An emergency weight lies flush in the belly of an underwater vehicle and must fall away freely. Design the skin panel round it.

X is the station along the hull, and the hull's radius is 232.5 mm. The weight is centred at x 1,560 on the bottom line, is 460 mm long and spans 44° of the hull. The panel's bay runs from x 1,267 to 1,850, with other panels before and behind. At the sides it ends at stringer ribs whose edges lie 40.2° below horizontal. It lies on the stringers at a radius of 227.5 mm, where M5 threads wait at x 1,286 and 1,831, 51.5° below horizontal on both sides. The frame is aluminium. The panel goes on at about 20 °C and sees 0 °C in the sea and 70 °C in the sun. Its bay must drain when the vehicle is lifted out. Twelve a year.

Nothing may pinch the weight, so the panel's window is 3 mm larger all round: 466 mm long and 45.5° wide. Its side edges are cut square to the curve, so the opening widens downward. The same gap drains the bay, and the panel needs no other holes for that.

The panel is 5 mm ASA sheet, cut flat on a router and then rolled hot to the hull's curve. This needs no mould at twelve a year. The router also mills the countersinks and the stepped slots, which a laser can't, and under a laser ASA gives off hydrogen cyanide. A 6 mm cutter leaves 3 mm radii in the window's corners, which still keep 3 mm from the weight's. About 109 mm of skin remains on each side of the window, and 55 to 60 mm at its ends.

ASA grows more than the frame: 0.545 m × 0.066 × 50 degrees = 1.8 mm between the two rows of screws. The forward pair is countersunk and fixes the panel. The aft pair are shoulder screws in stepped slots, which allow 2 mm each way. The aft edge stops 2 mm short of the bay's end for the same reason, while the fixed edge needs only 0.25 mm.

The part in FreeCAD (millimetres):

```python
"""Weight belly panel. The gap round the drop weight drains its bay.
x runs aft from the bay's middle, at station 1,558.5; y = z = 0 is the hull's axis, and z points up."""

import math
import FreeCAD as App
import Part
from FreeCAD import Vector

R = 232.5
WALL = 5
INNER = R - WALL
SEAM = 0.25  # each side of a skin joint
BELLY_SLIDE = 2
SLIDE_HEAD = (11, 2.7)
SLIDE_SHOULDER = 7
SKIN_SHOULDER = 2.5
SLIDE_PLAY = 0.2
BODY_START, BODY_MID, BODY_END = 635, 1850, 3065
RING_T = 20
RING_PITCH = 583
RING_X = (BODY_START + RING_T / 2, BODY_MID - RING_PITCH, BODY_MID, BODY_MID + RING_PITCH, BODY_END - RING_T / 2)
FLANK_TILT, FLANK_HALF = -5, 33
LOWER_STRIP = FLANK_TILT - FLANK_HALF
SKIN_EDGE = 2.3
SKIN_ROW, SKIN_ROW_X = 7.5, (-1080, -830, 830, 1080)
SEAM_ROW, SEAM_EDGE = 13.5, 19
BELLY_END_ANGLE = -66
DROP_X = 1560
DROP_L = 460
DROP_HALF = 22
DROP_PLAY = 3
CLEAR = {3: 3.4, 4: 4.5, 5: 5.5, 6: 6.6, 8: 9, 10: 11}
SUNK = 0.3  # countersunk heads lie this far under the face


def sin(a):
    return math.sin(math.radians(a))


def cos(a):
    return math.cos(math.radians(a))


def polar(r, angle):
    return r * cos(angle), r * sin(angle)


def both(*angles):
    """Each angle and its mirror image on the port side."""
    return [b for a in angles for b in (a, 180 - a)]


def radial(x, angle, r):
    """A place on the hull: z points outward, x points aft."""
    return App.Placement(Vector(x, *polar(r, angle)), App.Rotation(Vector(1, 0, 0), angle - 90))


def sunk(places, m, wall):
    """For ISO 10642 heads."""
    tool = cutter(CLEAR[m], wall + 1, 2.24 * m + 2 * SUNK)
    return [tool.transformed(p.toMatrix()) for p in places]


def cutter(d, depth, sink):
    neck = (d - sink) / 2
    head = Part.makeCone(d / 2, sink / 2 + 1, 1 - neck, Vector(0, 0, neck))
    shank = Part.makeCylinder(d / 2, depth + neck, Vector(0, 0, -depth))
    return head.fuse(shank)


def slide_slots(shoulder):
    """For a shoulder screw: the width and the floor, above its seat, of its head's well and of its way through."""
    return (SLIDE_HEAD[0] + 2 * SLIDE_PLAY, shoulder - SLIDE_PLAY), (SLIDE_SHOULDER + 2 * SLIDE_PLAY, -1)


def slot(places, slide):
    """Stepped slots in a skin, which slides under its shoulder screws so far each way along x."""
    steps = []
    for width, floor in slide_slots(SKIN_SHOULDER):
        r, z = width / 2, floor - WALL
        a, b = Vector(-slide, -r, z), Vector(slide, -r, z)
        c, d = Vector(slide, r, z), Vector(-slide, r, z)
        wire = Part.Wire([
            Part.LineSegment(a, b).toShape(),
            Part.Arc(b, Vector(slide + r, 0, z), c).toShape(),
            Part.LineSegment(c, d).toShape(),
            Part.Arc(d, Vector(-slide - r, 0, z), a).toShape(),
        ])
        steps.append(Part.Face(wire).extrude(Vector(0, 0, 1 - z)))
    well, way = steps
    tool = well.fuse(way)
    return [tool.transformed(p.toMatrix()) for p in places]


def sector(inner, outer, start, end):
    def point(r, angle):
        return Vector(0, *polar(r, angle))

    middle = (start + end) / 2
    return Part.Face(Part.Wire([
        Part.Arc(point(outer, start), point(outer, middle), point(outer, end)).toShape(),
        Part.LineSegment(point(outer, end), point(inner, end)).toShape(),
        Part.Arc(point(inner, end), point(inner, middle), point(inner, start)).toShape(),
        Part.LineSegment(point(inner, start), point(outer, start)).toShape(),
    ]))


def along_x(section, start, end):
    return section.translated(Vector(start, 0, 0)).extrude(Vector(end - start, 0, 0))


SEAM_ROW_X = [x - BODY_MID + side * SEAM_EDGE for x in RING_X[1:4] for side in (-1, 1)]
DROP_SPAN = (270 - DROP_HALF, 270 + DROP_HALF)
BELLY_SPAN = (180 - LOWER_STRIP + SKIN_EDGE, 360 + LOWER_STRIP - SKIN_EDGE)
BELLY_SEAMS = (BODY_START, *RING_X[1:4], BODY_END)
BELLY_MIDS = [(a + b) / 2 for a, b in zip(BELLY_SEAMS, BELLY_SEAMS[1:])]
END_RINGS = (RING_X[0] - BODY_MID, RING_X[4] - BODY_MID)
DROP_WELL = (DROP_X - DROP_L / 2 - DROP_PLAY, DROP_X + DROP_L / 2 + DROP_PLAY, *[a + side * math.degrees(DROP_PLAY / R) for a, side in zip(DROP_SPAN, (-1, 1))])


def on_skin(screws):
    return [radial(x, a, R) for x, a in screws]


def fixed_and_sliding(screws, station=0):
    """A skin is fixed by the screws that are nearest to that station."""
    fixed = min((x for x, _ in screws), key=lambda x: abs(x - station))
    return [s for s in screws if s[0] == fixed], [s for s in screws if s[0] != fixed]


def screw_holes(screws, slide, station=0):
    fixed, sliding = fixed_and_sliding(screws, station)
    return sunk(on_skin(fixed), 5, WALL) + slot(on_skin(sliding), slide)


def belly_screws(bay):
    rows = ((SKIN_ROW_X, LOWER_STRIP - SKIN_ROW), (SEAM_ROW_X, LOWER_STRIP - SEAM_ROW), (END_RINGS, BELLY_END_ANGLE))
    return [(x + BODY_MID - BELLY_MIDS[bay], a) for row, angle in rows for x in row for a in both(angle) if BELLY_SEAMS[bay] < x + BODY_MID < BELLY_SEAMS[bay + 1]]


def belly_ends(bay):
    """A panel's fixed end, which is the one further from the hull's middle, and its free end."""
    half, way = BELLY_SEAMS[bay + 1] - BELLY_MIDS[bay], math.copysign(1, BELLY_MIDS[bay] - BODY_MID)
    return way * (half - SEAM), way * (BELLY_SLIDE - half)


def window(start, end, low, high, middle=BODY_MID):
    """The cut through a skin between two stations and two angles, square to its face."""
    return along_x(sector(INNER - 5, R + 5, low, high), start - middle, end - middle)


def belly_panel(bay):
    ends = belly_ends(bay)
    panel = along_x(sector(INNER, R, *BELLY_SPAN), *sorted(ends))
    for hole in screw_holes(belly_screws(bay), BELLY_SLIDE, ends[0]):
        panel = panel.cut(hole)
    return panel


panel = belly_panel(1).cut(window(*DROP_WELL, BELLY_MIDS[1]))

result = panel
Part.show(result)
```
